Our robot's gripper needs a shell against knocks. Two of its four sides are already covered by a bent sheet. Your part covers the top and the other two.

Take the gripper's top face as zero, x across the open sides. The body is 50 mm in x and 108 in y. The existing sheet lies 2 mm thick on the top face, is 123 wide in x and 124 across in y. It has holes for the neck and the two screws, and a 24 mm one at x = -40 for the hoses and the grommet's lip. M4 threads in the body, at y = ±42, are meant for both sheets. A 48 mm round neck rises from the centre. Beside the body, hoses and a cable need at least 35 mm, and they enter from above at x = -40 through a grommet for an 18 mm hole. Fingers move from 123 mm below zero. 1,000 a year; it's in full view.

Three sides of a box make a U: one laser-cut blank with two bends, in 2 mm S355 with 2 mm inside radius. That is stiff enough for knocks. It is tumbled and powder coated, since it is seen and touched.

The U is 132 mm across, so 39 mm remain between each leg and the body for hoses and cable. It is 124 wide, flush with the sheet that it closes. That sheet slides between the legs with 2.5 mm to spare on each side.

The hood lies on top of the other sheet, and two M4 hold both. Its height of 126 brings the legs to 122 mm below the gripper's face, 1 mm short of the fingers. The top has a 48.5 hole for the neck and the 18 mm grommet hole at x = -40, directly above the hoses' space.

CAD program (build123d, mm):

```python
"""Gripper hood, drawn upside down: its outer top face is z = 0 and z runs toward the fingers, so the gripper's top face is at z = 4."""

from build123d import *

FRONT = (1, 0, 0)
REAR = (-1, 0, 0)
FAR = (0, 1, 0)
UP = (0, 0, 1)
STANDING = (Align.CENTER, Align.CENTER, Align.MIN)
CLEARANCE = {3: 3.4, 4: 4.5, 5: 5.5, 6: 6.6, 8: 9, 10: 11}


def facing(at, way, turn=0):
    """A place whose z points along way; its x is the part's x, or the part's y where way runs along x."""
    return Plane(at, x_dir=FAR if abs(way[0]) > 0.5 else FRONT, z_dir=way).location * Rot(0, 0, turn)


def rod(at, way, d, length, end_d=None, mode=Mode.ADD):
    """Adds a cylinder or cone that stands on at, to the part being built."""
    with Locations(facing(at, way)):
        if end_d is None:
            Cylinder(d / 2, length, align=STANDING, mode=mode)
        else:
            Cone(d / 2, end_d / 2, length, align=STANDING, mode=mode)


NECK = 48
SHEET, BEND = 2, 2
HOOD_WIDTH = 124
HOOD_DEPTH = 132
HOOD_HEIGHT = 126
HOOD_BOLTS = [(0, -42), (0, 42)]


def sized(points, d):
    return tuple((u, v, d) for u, v in points)


def channel(plane, across, height, width):
    """Adds a bent U that stands on z = 0 in plane."""
    with BuildSketch(plane) as section:
        with Locations((0, height)):
            RectangleRounded(across, 2 * height, BEND + SHEET)
            RectangleRounded(across - 2 * SHEET, 2 * (height - SHEET), BEND, mode=Mode.SUBTRACT)
        Rectangle(2 * across, 2 * height, mode=Mode.INTERSECT)
    extrude(section.sketch, amount=width / 2, both=True)


GROMMET, HOOD_INLET = 18, 40
HOOD = (HOOD_DEPTH, HOOD_HEIGHT, HOOD_WIDTH, ((0, 0, NECK + 0.5), *sized(HOOD_BOLTS, CLEARANCE[4]), (-HOOD_INLET, 0, GROMMET)))  # across, high, wide, holes


def hood(across, height, width, holes, leg_holes=()):
    with BuildPart() as sheet:
        channel(Plane.XZ, across, height, width)
        for u, v, d in holes:
            rod((u, v, 0), UP, d, SHEET, mode=Mode.SUBTRACT)
        for z in leg_holes:
            rod((across / 2, 0, z), REAR, CLEARANCE[4], SHEET, mode=Mode.SUBTRACT)
    return sheet.part


result = hood(*HOOD)
```
